Operators look in and reach in through this guard door of a robot cell in a dry hall; its doorway is 648 mm wide and 1,668 mm high, hinged at the right as seen from outside. From the doorway's lower right corner, M6 hinge screws stand 29.5 mm in at heights of 176, 226, 1,432 and 1,482 mm; a snap-in handle with a 66 x 86 mm body is centred 69 mm from the left edge at 830 mm, and a window pane is centred in the doorway, on eight M5 studs at 158 mm to each side and at 196 and 588 mm above and below the middle, its rubber edge needing an opening of 296 x 1,342 mm with 48 mm corners. A lock holds it shut against 500 N, there is 27 mm of depth from its outside to the lugs of the rubber buffers that it shuts against, and we build 24 a year.

The window takes over a third of this door's face and four fifths of its height, so what remains must be stiff. It is a pan of 2 mm DC01 with 25 mm flanges on all four sides, which turn the 173 mm strips beside the window into angles. It is laser cut and folded, so 24 a year need no tool, and powder coating is enough in a dry hall.

The outside is 642 x 1,662 mm, 3 mm clear of the doorway all round. All openings are cut in the same step: the window, eight 5 mm holes for pressed-in studs, and a 66.4 x 86.4 mm hole for the handle.

Two-millimetre sheet is too thin for an M6 thread. The four hinge holes are therefore 8.7 mm, for self-clinching nuts pressed in from behind. That leaves the outside flat under the hinges.

CAD program (build123d, mm):

```python
"""Front door. The origin is the middle of its outside; seen from outside, x runs to the right, y up and z outward.

The constants place it in the cell: x from the cell's middle, heights from the floor."""

from functools import cache
from build123d import *

CLINCH = {4: (5.4, 7.9, 2), 5: (6.4, 8.7, 2), 6: (8.7, 11, 4)}  # self-clinching nuts: hole, body, height
SIDE, ROOF, CLEAR, SKIN = 1880, 2200, 240, 2
HALF = SIDE / 2
INNER, CEILING = HALF - SKIN, ROOF - SKIN
POST = 140
SPAN = 2 * (INNER - POST)
SILL_H = 150
HEAD_H = 140
SILL, HEAD = CLEAR + SILL_H, CEILING - HEAD_H  # the doorways lie between these heights
MULLION_W = 100
FRONT_MULLION_X, FRONT_MULLION_W = 127, 40  # the post at the doorway's left edge: its middle, and its width
FRONT_WINDOW = (290, 1336)
REAR_WINDOW = (440, 1336)
WINDOW_R = 45
BORDER_LIP = 3
PANE_STUD_OUT = 13
PANE_STUD_END = 80
DOOR_GAP, DOOR_DEEP = 3, 25
DOOR_EDGE = SPAN / 2 - DOOR_GAP  # the doorways' hinge side
FRONT_JAMB, REAR_JAMB = FRONT_MULLION_X + FRONT_MULLION_W / 2, MULLION_W / 2
HINGE_MID, HINGE_APART = (CLEAR + CEILING) / 2, 1256
HINGE_X, HINGE_REACH, HINGE_PITCH = DOOR_EDGE - DOOR_GAP / 2, 28, 50
HINGE_Z = [HINGE_MID + s * HINGE_APART / 2 for s in (-1, 1)]
HINGE_SCREW_Z = [z + s * HINGE_PITCH / 2 for z in HINGE_Z for s in (-1, 1)]
LATCH_Z = 1220
DOOR_H = HEAD - SILL - 2 * DOOR_GAP
DOOR_Z = (HEAD + SILL) / 2
REAR_WINDOW_X = 400
PULL_BODY = (66, 86)
PULL_IN = 66
Z = Vector(0, 0, 1)
HIGH = (Align.CENTER, Align.CENTER, Align.MAX)
SIDES = (-1, 1)


def facing(point, z, x=None):
    """A place at point whose z axis looks along z."""
    return Location(Plane(point, x_dir=x, z_dir=z))


def holes(d, depth, points, out=Z, lead_in=0):
    """Holes in the part being built, from points on a face that looks along out."""
    with Locations(*[facing(p, out) for p in points]):
        Cylinder(d / 2, depth, align=HIGH, mode=Mode.SUBTRACT)
        if lead_in:
            Cone(d / 2, d / 2 + lead_in, lead_in, align=HIGH, mode=Mode.SUBTRACT)


def fold_section(plane, t, *corners):
    """The section of sheet t thick, bent square with an inside radius of t; corners lie on its middle line."""
    spots = [Vector(*c) for c in corners]
    runs = [(b - a).normalized() for a, b in zip(spots, spots[1:])]
    outline, radii = [], []
    for side in SIDES:
        shifts = [Z.cross(run) * side * t / 2 for run in runs]
        outline += [spots[0] + shifts[0], *(p + a + b for p, a, b in zip(spots[1:], shifts, shifts[1:])), spots[-1] + shifts[-1]][::side]
        radii += [0, *(t if a.cross(b).Z * side > 0 else 2 * t for a, b in zip(runs, runs[1:])), 0][::side]
    section = Face(Wire.make_polygon(outline))
    for corner, radius in zip(outline, radii):
        if radius:
            section = section.fillet_2d(radius, [section.vertices().sort_by_distance(corner)[0]])
    return plane * section


@cache
def make_pan(w, h, deep, t):
    """Sheet with its outer face on z = 0 and four flanges toward -z."""
    with BuildPart() as pan:
        for plane, across, along in ((Plane.XZ, w, h), (Plane.YZ, h, w)):
            edge = (across - t) / 2
            extrude(fold_section(plane, t, (-edge, -deep), (-edge, -t / 2), (edge, -t / 2), (edge, -deep)), along / 2 - 2 * t, both=True)
    return pan.part


def glazing_outline(clear, grow):
    """A window's clear outline, grown all round."""
    with BuildSketch(mode=Mode.PRIVATE) as outline:
        RectangleRounded(clear[0] + 2 * grow, clear[1] + 2 * grow, WINDOW_R + grow)
    return outline.sketch


def pane_studs(clear):
    """Four along each of a window's long sides."""
    spots = [(s * (min(clear) / 2 + PANE_STUD_OUT), k * (max(clear) - 2 * PANE_STUD_END) / 6) for s in SIDES for k in (-3, -1, 1, 3)]
    return [p if clear[1] > clear[0] else p[::-1] for p in spots]


def door_span(jamb):
    """Width and middle of the door between this jamb and its hinges."""
    return DOOR_EDGE - jamb - 2 * DOOR_GAP, (DOOR_EDGE + jamb) / 2


@cache
def make_door(jamb, clear, window_x, hand):
    """Seen from outside, the hinges are at the right (1) or the left (-1)."""
    width, middle = door_span(jamb)
    with BuildPart() as door:
        add(make_pan(width, DOOR_H, DOOR_DEEP, SKIN))
        with BuildSketch():
            with Locations((hand * (window_x - middle), 0)):
                add(glazing_outline(clear, BORDER_LIP))
                with Locations(*pane_studs(clear)):
                    Circle(2.5)
            with Locations((hand * (PULL_IN - width / 2), LATCH_Z - DOOR_Z)):
                RectangleRounded(PULL_BODY[0] + 0.4, PULL_BODY[1] + 0.4, 3)
        extrude(amount=-SKIN, mode=Mode.SUBTRACT)
        holes(CLINCH[6][0], SKIN, [(hand * (HINGE_X - HINGE_REACH - middle), z - DOOR_Z, 0) for z in HINGE_SCREW_Z])
    return door.part


DOOR_KINDS = [(FRONT_JAMB, FRONT_WINDOW, door_span(FRONT_JAMB)[1], 1), (REAR_JAMB, REAR_WINDOW, REAR_WINDOW_X, 1), (REAR_JAMB, REAR_WINDOW, REAR_WINDOW_X, -1)]

result = make_door(*DOOR_KINDS[0])
```
